A slide runs inside a mast and carries a film carriage outside it. This part connects the two through a slot in the mast.

Datum: the slide's flat steel back, and the slide's lower end.

- The carriage hangs on an upright steel plate, 170 mm wide, from 13 to 283 mm high, its near face 71 mm behind the slide's back.
- The slot is 18 mm wide, in a 3 mm wall that begins 19 mm behind the slide. It runs the whole travel of 1.9 m and can't be wider, to keep hands out.
- A cable crosses above, in a bushing 26 mm across at 243 mm height.
- Load: 75 kg, centred 180 mm behind the slide; twist of 60 N m about the fore-and-aft axis, and 40 N m about the vertical.

Quantity: 300 a year.

The slot decides the form: an upright plate, thin across and tall. With 12 mm thickness it has 3 mm of air at each side, enough for the slide's play and the welded mast's error.

Height makes up for thickness. The arm is 213 mm high at the slide, so the carriage's 736 N × 180 mm = 132 N m bends it with under 2 MPa. Across its thin side, 40 N m gives about 8 MPa, and 60 N m of twist about 6 MPa. The stress is low everywhere.

The upper edge ends at 221 mm, just below the cable's bushing. The lower edge rises by 13 mm toward the carriage, so that it ends 8 mm above the lower edge of each neighbour and leaves room for the weld to run round.

It is S235, like the parts it is welded to, and a plain laser-cut blank.

CAD program (CadQuery, mm):

```python
"""Slide arm, drawn lying flat.

x runs to the rear, with the slide's back at x = 86; y runs up, with the slide's lower end at y = 317; the thickness lies along z."""

import cadquery as cq

FOOT_T = 12
SLIDE_X = (22, 86)
HEAD_Z, HEAD_T = (330, 600), 10
FEED = (0, 560)  # the carriage's cable, above the slide's arm: place across, height
CAR_X = (167, 348)


arm = (
    cq.Workplane("XY")
    .polyline([
        (SLIDE_X[1], HEAD_Z[0] - 5),
        (CAR_X[0] - HEAD_T, HEAD_Z[0] + 8),
        (CAR_X[0] - HEAD_T, FEED[1] - 22),
        (SLIDE_X[1], FEED[1] - 22),
    ])
    .close()
    .extrude(FOOT_T)
)

result = arm
```
